- Joins a vacuum robot's column to its beam and two arms, and passes their cables. Air inside, vacuum outside.
- Datum: column axis, x along the beam.
- Below: column 200 mm across, 146 bore, twelve M12 on 173, pin at radius 86.5.
- Shoulder shafts on top at y = ±590: 120 mm, eight M10 on 88, pin at radius 44; 200 mm covers close the cable rooms underneath.
- Beam seat on top, 780 x 420: M12 at x = ±60, ±340, y = ±131; pins at (-280, -131), (280, 131).
- Arm stops, each side: M12 at x = ±135, y = 345, 425; 16 mm pins at x = ±95, y = 385.
- Conduit flanges, 58 mm, on upright faces at (±395, 0) and (±155, ±560).
- Cable couplers inside, 34 mm high.
- Earth lead inside, on an M6 screw at (125, 58); through the hub it also earths column, conduits and beam.
- Each arm: 100 kg, up to 400 mm outside its shoulder.
- 30 a year.

Column, shoulders, beam seat and conduits all seal against the vacuum here, so I want one piece without welds: 6061 plate, milled to a cross 790 x 1,490 mm and anodised. Anodising insulates, so the threads, the column's seat and the earth screw's spot are masked and stay bare.

The conduit flanges set the thickness. They are 58 mm across and need a flat face, so the cross is 65 mm thick; with the 12 mm boss below it, it takes 80 mm plate. The whole outline is cut in one set-up, because a seam across such a face would leak past its O-ring.

A pocket of 700 x 205 mm, 48 deep, holds the couplers; the beam seat closes it. Its 17 mm floor bears air pressure at about 7 MPa. An arm's weight runs from a limb 380 mm wide straight to the column, so the pocket's far end walls hardly help: it bends the floor and boss to about 26 MPa, where 6061-T6 yields at about 240.

Under each shoulder a round room, 146 mm across and 45 deep, lets the cables turn upward and gives access to the M10 screws, which still clamp 16 mm of metal. A 290 mm boss below holds the seat that centres the column.

The model, in FreeCAD:

```python
"""Hub."""

import math
import FreeCAD as App
import Part
from FreeCAD import Vector


def grid(xs, ys):
    return [(x, y) for x in xs for y in ys]


def both(*values):
    return [sign * v for v in values for sign in (-1, 1)]


def polar(radius, angle):
    return radius * math.cos(math.radians(angle)), radius * math.sin(math.radians(angle))


def bolt_circle(d, count, start=0, centre=(0, 0)):
    return [(centre[0] + x, centre[1] + y) for x, y in (polar(d / 2, start + 360 * k / count) for k in range(count))]


CLEARANCE = {3: 3.4, 4: 4.5, 5: 5.5, 6: 6.6, 8: 9, 10: 11, 12: 13.5, 16: 17.5}
GROOVE_W = 4
GROOVE_DEPTH = 2.3
LEAD_IN = 0.5
NECK_D, NECK_TOP = 200, 1771
NECK_ROOM = 146
NECK_SCREWS = bolt_circle(173, 12, 15)
NECK_DOWEL = polar(86.5, 0)
NECK_RING = 192
HUB_Z, HUB_T, HUB_X, HUB_BOSS_Y, HUB_ROOT_X, SHOULDER_Y, LOBE_R = 1775, 65, 395, 150, 190, 590, 155
HUB_BOSS_D = 290
HUB_BOSS_H = 12
HUB_ROOM, HUB_ROOM_DEPTH, HUB_SCREWS, HUB_DOWELS = (700, 205, 40), 48, grid(both(60, 340), both(131)), [(-280, -131), (280, 131)]
HUB_SPARE_HOLES = grid(both(155), both(98)) + grid(both(262), both(37))
HUB_EARTH = (125, 58)  # on a spot kept bare
LOBE_COVER_D = 200
LOBE_SCREWS = bolt_circle(183, 6, 30)
LOBE_ROOM, LOBE_ROOM_DEPTH, LOBE_COVER_SUNK, LOBE_RING = 146, 45, 5, 158
CONDUIT_BORE = 21
CONDUIT_Y = 560
COUPLER_X = 150
CABLE_COUPLER = (16, 60, 20)
ENCODER_COUPLER = (12, 50, 20)
AIR_COUPLER = (12, 40, 58)
PORT_D = 58
PORT_SCREWS = bolt_circle(45, 4, 45)
RING_OFFSET = 7
SHAFT_D = 120
SHAFT_PILOT = 4
SHAFT_SCREWS = bolt_circle(88, 8, 22.5)
SHAFT_RING = 108
SHAFT_DOWEL = polar(44, 0)
SLEEVE_BORE = 36
SLEEVE_FLANGE = 48
SLEEVE_FLANGE_T = 3
ARM_STOP_SCREWS, ARM_STOP_DOWELS = grid(both(135), [345, 425]), grid(both(95), [385])


def spots(way, points):
    """Places on a face, each with its z pointing out of the face."""
    turn = App.Rotation(Vector(0, 0, 1), Vector(*way))
    return [App.Placement(Vector(*p), turn) for p in points]


def up(z, points=((0, 0),)):
    return [App.Placement(Vector(x, y, z), App.Rotation()) for x, y in points]


def down(z, points=((0, 0),)):
    return [App.Placement(Vector(x, y, z), App.Rotation(Vector(1, 0, 0), 180)) for x, y in points]


def along_x(sign, x, points):
    return spots((sign, 0, 0), [(x, y, z) for y, z in points])


def on(frame, local):
    return [frame * place for place in local]


def about(centre, points):
    return [(centre[0] + x, centre[1] + y) for x, y in points]


def cut_at(part, places, tool):
    return part.cut([tool.transformed(place.toMatrix()) for place in places])


def drill(part, places, d, depth):
    """Plain holes; a tapped hole is drawn at its major diameter."""
    return cut_at(part, places, Part.makeCylinder(d / 2, depth, Vector(0, 0, -depth)))


def screw_holes(part, places, m, depth):
    return drill(part, places, CLEARANCE[m], depth)


def flare(part, places, d, mouth):
    height = (mouth - d) / 2
    return cut_at(part, places, Part.makeCone(d / 2, mouth / 2, height, Vector(0, 0, -height)))


def seat(part, places, d, depth):
    """A bore that locates something, with its lead-in."""
    part = drill(part, places, d, depth)
    return flare(part, places, d, d + 2 * LEAD_IN)


def ring_groove(part, places, d):
    """The face groove for an O-ring of that mean diameter."""
    base = Vector(0, 0, -GROOVE_DEPTH)
    outer = Part.makeCylinder((d + GROOVE_W) / 2, GROOVE_DEPTH, base)
    inner = Part.makeCylinder((d - GROOVE_W) / 2, GROOVE_DEPTH, base)
    return cut_at(part, places, outer.cut(inner))


def rounded_block(z, depth, size):
    """A rounded block of size (length, width, corner), from z down by depth."""
    length, width, corner = size
    block = Part.makeBox(length, width, depth, Vector(-length / 2, -width / 2, z - depth))
    return block.makeFillet(corner, [e for e in block.Edges if e.BoundBox.ZLength > depth / 2])


def hub_ring_path(z=0, grow=0):
    size = (HUB_ROOM[0] + 2 * (RING_OFFSET + grow), HUB_ROOM[1] + 2 * (RING_OFFSET + grow), HUB_ROOM[2] + RING_OFFSET + grow)
    return rounded_block(z, GROOVE_DEPTH, size)


def path_groove(part, path, z):
    return part.cut(path(z, GROOVE_W / 2).cut(path(z, -GROOVE_W / 2)))


COUPLER_SCREW = (0, 15)
LOBES = grid([0], both(SHOULDER_Y))
PORTS = [place for sign in (-1, 1) for x, ys in ((HUB_X, [0]), (LOBE_R, both(CONDUIT_Y))) for place in along_x(sign, sign * x, grid(ys, [HUB_T / 2]))]
HUB_FLOOR = HUB_T - HUB_ROOM_DEPTH


def either_side(side):
    """Turns what is drawn for the far side round to the near one."""
    return App.Placement(Vector(0, 0, 0), App.Rotation(Vector(0, 0, 1), 90 - 90 * side))


def couplers(size, end):
    """On the floor of the hub's room, one for each arm, their feet outward."""
    return [up(HUB_FLOOR, [(end * COUPLER_X, side * size[2])])[0] * either_side(side) for side in (-1, 1)]


COUPLERS = {"Cable coupler": couplers(CABLE_COUPLER, 1), "Encoder coupler": couplers(ENCODER_COUPLER, -1), "Air coupler": couplers(AIR_COUPLER, -1)}
COUPLER_SCREWS = [place for pair in COUPLERS.values() for coupler in pair for place in on(coupler, up(0, [COUPLER_SCREW]))]


def make_hub():
    flat = CONDUIT_Y - PORT_D / 2 - 5
    quarter = [(HUB_X, HUB_BOSS_Y), (HUB_ROOT_X, HUB_BOSS_Y), (LOBE_R, flat), (LOBE_R, SHOULDER_Y)]
    right = [(x, -y) for x, y in reversed(quarter)] + quarter
    left = [(-x, -y) for x, y in right]
    neck = NECK_TOP - HUB_Z

    edges = []
    for side, points in ((1, right), (-1, left)):
        edges += Part.makePolygon([Vector(x, y, 0) for x, y in points]).Edges
        edges.append(Part.Arc(
            Vector(side * LOBE_R, side * SHOULDER_Y, 0),
            Vector(0, side * (SHOULDER_Y + LOBE_R), 0),
            Vector(-side * LOBE_R, side * SHOULDER_Y, 0),
        ).toShape())
    hub = Part.Face(Part.Wire(edges)).extrude(Vector(0, 0, HUB_T))
    corners = [e for e in hub.Edges if e.BoundBox.ZLength > HUB_T / 2 and abs(e.CenterOfMass.y) < flat - 1]
    hub = hub.makeFillet(25, corners)
    hub = hub.fuse(Part.makeCylinder(HUB_BOSS_D / 2, HUB_BOSS_H, Vector(0, 0, -HUB_BOSS_H))).removeSplitter()

    # the neck's seat, and the room that the beam seat closes
    hub = seat(hub, down(-HUB_BOSS_H), NECK_D, HUB_BOSS_H + neck)
    hub = ring_groove(hub, down(neck), NECK_RING)
    hub = drill(hub, down(neck), NECK_ROOM, HUB_T)
    hub = hub.cut(rounded_block(HUB_T, HUB_ROOM_DEPTH, HUB_ROOM))
    hub = path_groove(hub, hub_ring_path, HUB_T)
    hub = screw_holes(hub, down(neck, NECK_SCREWS), 12, HUB_FLOOR - neck)
    hub = drill(hub, down(neck, [NECK_DOWEL]), 8, 13)
    hub = drill(hub, up(HUB_T, HUB_SCREWS), 12, 28)
    hub = drill(hub, up(HUB_T, HUB_DOWELS), 8, 12)
    hub = drill(hub, COUPLER_SCREWS, 4, 9)
    hub = drill(hub, up(HUB_FLOOR, [HUB_EARTH]), 6, 12)
    hub = drill(hub, down(0, HUB_SPARE_HOLES), 6, 7)
    for side in (-1, 1):
        hub = drill(hub, on(either_side(side), up(HUB_T, ARM_STOP_SCREWS)), 12, 28)
        hub = drill(hub, on(either_side(side), up(HUB_T, ARM_STOP_DOWELS)), 16, 20)

    # the lobes: a seat for the joint shaft above, a cable room and its cover below
    hub = seat(hub, up(HUB_T, LOBES), SHAFT_D, SHAFT_PILOT)
    hub = ring_groove(hub, up(HUB_T - SHAFT_PILOT, LOBES), SHAFT_RING)
    hub = seat(hub, up(HUB_T - SHAFT_PILOT, LOBES), SLEEVE_FLANGE, SLEEVE_FLANGE_T)
    hub = drill(hub, down(0, LOBES), LOBE_ROOM, LOBE_ROOM_DEPTH)
    hub = drill(hub, down(0, LOBES), SLEEVE_BORE, HUB_T)
    hub = seat(hub, down(0, LOBES), LOBE_COVER_D, LOBE_COVER_SUNK)
    hub = ring_groove(hub, down(LOBE_COVER_SUNK, LOBES), LOBE_RING)
    for lobe in LOBES:
        hub = screw_holes(hub, up(HUB_T - SHAFT_PILOT, about(lobe, SHAFT_SCREWS)), 10, HUB_T - SHAFT_PILOT - LOBE_ROOM_DEPTH)
        hub = drill(hub, up(HUB_T - SHAFT_PILOT, about(lobe, [SHAFT_DOWEL])), 8, 10)
        hub = drill(hub, down(LOBE_COVER_SUNK, about(lobe, LOBE_SCREWS)), 5, 13)
    hub = drill(hub, PORTS, CONDUIT_BORE, LOBE_R - LOBE_ROOM / 2 + 20)
    hub = drill(hub, [place for port in PORTS for place in on(port, up(0, PORT_SCREWS))], 5, 12)
    return hub.removeSplitter()


result = make_hub()
Part.show(result)
```
